Please design the output shaft of a small servo, with its last gear. It swings 90 degrees each way, at 0.11 N m for long spells and 0.38 N m at stall, with up to 56 N of side pull 1 mm past its tip. Heights are from the lower bush's underside.

- Potentiometer: hollow shaft with D hole 2 x 1.5, mouth at -0.1, 2.7 deep, flat toward the pinion at neutral
- Bush: bore 2.2, 0 to 2.5; floor above with a 2.4 hole, top at 3.3
- Driving pinion: 9 teeth, module 0.4, shift +0.5, 7.02 away, 8.0 to 12.05; we need 25:9
- Wheels 10.8 across on the pinion's axis, 3.5 to 4.1 and 6.6 to 8.0
- Ball bearing 6 x 10 x 2.5, inner ring 7.2 outside: 12.3 to 14.8, fitted over the tip
- Stop pin 1.2 x 4: radius 3.4, opposite the pinion, reaching down to 6.8
- Horns: 25 V teeth, 5.9 across; M2.5 screw entering 3.8; tip at 19.9

200,000 a year, greased.

Everything here shares one axis, so I turn it in one piece from brass C360 bar, with both bearing seats cut in one chucking. Then the teeth are hobbed and the spline broached.

At stall the teeth carry 0.38 N m / 5.16 mm = 74 N, so the face is 3.75 mm wide. The wheel beside the spindle leaves 7.02 - 5.4 = 1.62 mm, which holds the spindle to 2.9 mm across. It steps down to a 2.16 mm pivot for the bush. The shoulder stands 0.1 mm above the floor, which backs it when a horn is pushed on.

A 6.8 mm collar meets only the bearing's inner ring, and the journal is 6.005 mm for a light press. The 5.9 mm spline lets the bearing pass. Under it a 4.9 mm neck gives the broach room to run out.

The thread is 5 mm deep. The stop pin's blind hole is 2.5 mm deep, beside teeth that never reach the pinion.

The model, in build123d:

```python
"""Output gear, tip up, with the pinion toward +X. Its z = 0 is the spindle's foot, 2.5 below the lower bush's underside.

FLOOR, BEARING_Z and the other heights of the servo count from the servo's underside, 14.4 below the bush's."""

from collections import namedtuple
from math import acos, cos, degrees, pi, radians, sin, tan
from build123d import *

RAISED_DECK = 30
RIB = 0.8
LEAD_IN = 0.3
FLOOR = 16.9
GEAR_FLOOR = FLOOR + RIB
PRESSURE_ANGLE = 20
Pinion = namedtuple("Pinion", "module teeth shift tip_d socket_d")  # its teeth run on as stubs, pressed into a toothed socket in its wheel
FINE_PINION = Pinion(0.3, 8, 0.5, 3.25, 2.6)  # the finest hob; the first stages would be module 0.2 to 0.25
COARSE_PINION = Pinion(0.4, 9, 0.5, 4.75, 3.8)
Stage = namedtuple("Stage", "pinion wheel face shift backlash")  # the backlash comes off the wheel
STAGE_2 = Stage(FINE_PINION, 35, 0.7, -0.5, 0.04)
STAGE_3 = Stage(FINE_PINION, 35, 1.4, -0.5, 0.04)
STAGE_4 = Stage(COARSE_PINION, 25, 3.75, 0.1, 0.04)
END_PLAY = 0.2
TOOTH_CHAMFER = 0.15
THRUST_NOSE = 0.15
GEAR_GAP = END_PLAY + 0.2  # wheels that pass over each other stay apart at the end of their play and tolerances
BRIDGE_CEILING = 18.95
PINION_2_Z = BRIDGE_CEILING + RIB
WHEEL_2_Z = PINION_2_Z + THRUST_NOSE
WHEEL_3_Z = WHEEL_2_Z + STAGE_2.face + GEAR_GAP
OUTPUT_Z = WHEEL_3_Z + STAGE_3.face + GEAR_GAP
SPLINE_TEETH, SPLINE_D, SPLINE_ROOT_D = 25, 5.9, 5.35
SPLINE_APEX_D, SPLINE_VALLEY_D = 5.98, 5.28  # where its straight flanks would meet
SPLINE_TOP, SPLINE_LONG, SPLINE_CHAMFER, NECK_D = 34.3, 3.4, 0.4, 4.9
COLLAR_D = 6.8
HORN_THREAD, HORN_PITCH, THREAD_DEPTH, TAP_DRILL_DEPTH = 2.5, 0.45, 5, 6.5  # M2.5
BEARING_BORE = 6
BEARING_WIDE = 2.5
BEARING_Z = RAISED_DECK - RIB - BEARING_WIDE
SPINDLE_D = 2.9
SPINDLE_ROOT_R = 0.2
OUTPUT_PLAY = 0.1
BUSH_BORE = 2.2
BUSH_HIGH = 2.5
BUSH_PLAY = 0.04
BUSH_Z = FLOOR - BUSH_HIGH
KEY_D = 2
KEY_FLAT = 1.5
KEY_DEPTH = 2.4
STOP_PIN_D = 1.2
STOP_PIN_LONG = 4
STOP_PIN_OUT = 1.6
STOP_PIN_R = 3.4
POT_FACE = BUSH_Z - OUTPUT_PLAY
UP = (Align.CENTER, Align.CENTER, Align.MIN)


def level(z, way=1):
    """A level sketch plane that faces up (1) or down (-1)."""
    return Plane(origin=(0, 0, z), x_dir=(1, 0, 0), z_dir=(0, 0, way))


def polar(r, angle):
    return r * cos(radians(angle)), r * sin(radians(angle))


def circles(builder, d):
    return builder.edges().filter_by(GeomType.CIRCLE).filter_by(lambda edge: abs(2 * edge.radius - d) < 1e-3)


def tip_d(stage):
    return stage.pinion.module * (stage.wheel + 2 + 2 * stage.shift)


def root_d(module, teeth, shift):
    return module * (teeth - 2.5 + 2 * shift)


def toothed(z, module, teeth, shift, outer_d, thinner=0, root_play=0):
    """Involute teeth at height z, one of them on +X. Each flank is an arc through three points of the involute."""
    alpha, pitch_r = radians(PRESSURE_ANGLE), module * teeth / 2
    base_r, tip_r, root_r = pitch_r * cos(alpha), outer_d / 2, (root_d(module, teeth, shift) + root_play) / 2
    thick = module * (pi / 2 + 2 * shift * tan(alpha)) - thinner

    def half(r):
        roll = acos(min(base_r / r, 1))
        return degrees(thick / (2 * pitch_r) + tan(alpha) - alpha - tan(roll) + roll)

    start_r, step = max(base_r, root_r), 360 / teeth
    with BuildLine() as tooth:
        for side in (-1, 1):
            ThreePointArc(*[polar(r, side * half(r)) for r in (start_r, (start_r + tip_r) / 2, tip_r)])
            if start_r > root_r:
                Line(*[polar(r, side * half(r)) for r in (root_r, start_r)])
        CenterArc((0, 0), tip_r, -half(tip_r), 2 * half(tip_r))
        CenterArc((0, 0), root_r, half(root_r), step - 2 * half(root_r))
    with BuildSketch(level(z)) as outline:
        make_face([edge.rotate(Axis.Z, k * step) for k in range(teeth) for edge in tooth.edges()])
    return outline.sketch


def wheel_teeth(stage, z=0):
    return toothed(z, stage.pinion.module, stage.wheel, stage.shift, tip_d(stage), stage.backlash)


def serration(z, inner_d, tight=0):
    """The 25T serration at height z: straight flanks that run down to the circle inner_d."""
    with BuildSketch(level(z)) as outline:
        Polygon(*[polar(((SPLINE_VALLEY_D, SPLINE_APEX_D)[k % 2] - tight) / 2, k * 180 / SPLINE_TEETH) for k in range(2 * SPLINE_TEETH)], align=None)
        Circle(inner_d / 2)
    return outline.sketch


def lathe_profile(points):
    """A closed half section from (diameter, z) points."""
    with BuildSketch(Plane.XZ) as section:
        Polygon(*[(d / 2, z) for d, z in points], align=None)
    return section.sketch


OUTPUT_FOOT = POT_FACE - KEY_DEPTH
KEY_LONG = BUSH_Z - OUTPUT_FOOT
PIVOT_START, PIVOT_END = KEY_LONG + TOOTH_CHAMFER, GEAR_FLOOR + OUTPUT_PLAY - OUTPUT_FOOT
WHEEL_START = OUTPUT_Z - OUTPUT_FOOT
WHEEL_END = WHEEL_START + STAGE_4.face
STOP_HOLE_DEPTH = STOP_PIN_LONG - STOP_PIN_OUT + 0.1
JOURNAL_START = BEARING_Z - OUTPUT_FOOT
JOURNAL_END = JOURNAL_START + BEARING_WIDE + LEAD_IN
OUTPUT_LONG = SPLINE_TOP - OUTPUT_FOOT
SPLINE_START = OUTPUT_LONG - SPLINE_LONG
JOURNAL_D, PIVOT_D = BEARING_BORE + 0.005, BUSH_BORE - BUSH_PLAY  # the journal is k5
SPINDLE = [(KEY_D - LEAD_IN, 0), (KEY_D, LEAD_IN), (KEY_D, KEY_LONG), (PIVOT_D, PIVOT_START), (PIVOT_D, PIVOT_END), (SPINDLE_D, PIVOT_END), (SPINDLE_D, WHEEL_START)]

with BuildPart() as gear:
    extrude(wheel_teeth(STAGE_4, WHEEL_START), STAGE_4.face)
    # Spindle with the pivot for the lower bush and the flat for the potentiometer
    revolve(lathe_profile([(0, 0), *SPINDLE, (0, WHEEL_START)]), Axis.Z)
    fillet(circles(gear, SPINDLE_D).sort_by(Axis.Z)[-1], SPINDLE_ROOT_R)
    with Locations((KEY_FLAT - KEY_D / 2, 0)):
        Box(KEY_D, KEY_D, KEY_LONG, align=(Align.MIN, Align.CENTER, Align.MIN), mode=Mode.SUBTRACT)
    # Collar and journal for the bearing, neck
    revolve(lathe_profile([(0, WHEEL_END), (COLLAR_D, WHEEL_END), (COLLAR_D, JOURNAL_START), (JOURNAL_D, JOURNAL_START), (JOURNAL_D, JOURNAL_END - LEAD_IN),
                           (JOURNAL_D - LEAD_IN, JOURNAL_END), (NECK_D, JOURNAL_END), (NECK_D, SPLINE_START), (0, SPLINE_START)]), Axis.Z)
    with BuildPart():  # the spline, chamfered at its end and coned down to the neck
        revolve(lathe_profile([(0, SPLINE_START), (NECK_D, SPLINE_START), (SPLINE_D, SPLINE_START + (SPLINE_D - NECK_D) / 2), (SPLINE_D, OUTPUT_LONG - SPLINE_CHAMFER),
                               (SPLINE_D - 2 * SPLINE_CHAMFER, OUTPUT_LONG), (0, OUTPUT_LONG)]), Axis.Z)
        extrude(serration(SPLINE_START, SPLINE_ROOT_D), SPLINE_LONG, mode=Mode.INTERSECT)
    # M2.5 for the horn screw
    tap_drill, thread_end, drill_end = HORN_THREAD - HORN_PITCH, OUTPUT_LONG - THREAD_DEPTH, OUTPUT_LONG - TAP_DRILL_DEPTH
    revolve(lathe_profile([(0, drill_end - 0.3 * tap_drill), (tap_drill, drill_end), (tap_drill, thread_end), (HORN_THREAD, thread_end), (HORN_THREAD, OUTPUT_LONG - 0.15),
                           (HORN_THREAD + 0.3, OUTPUT_LONG), (0, OUTPUT_LONG)]), Axis.Z, mode=Mode.SUBTRACT)
    # Hole for the stop pin, beside teeth that never mesh
    with Locations((-STOP_PIN_R, 0, WHEEL_START)):
        Cylinder(STOP_PIN_D / 2, STOP_HOLE_DEPTH, align=UP, mode=Mode.SUBTRACT)

result = gear.part
```
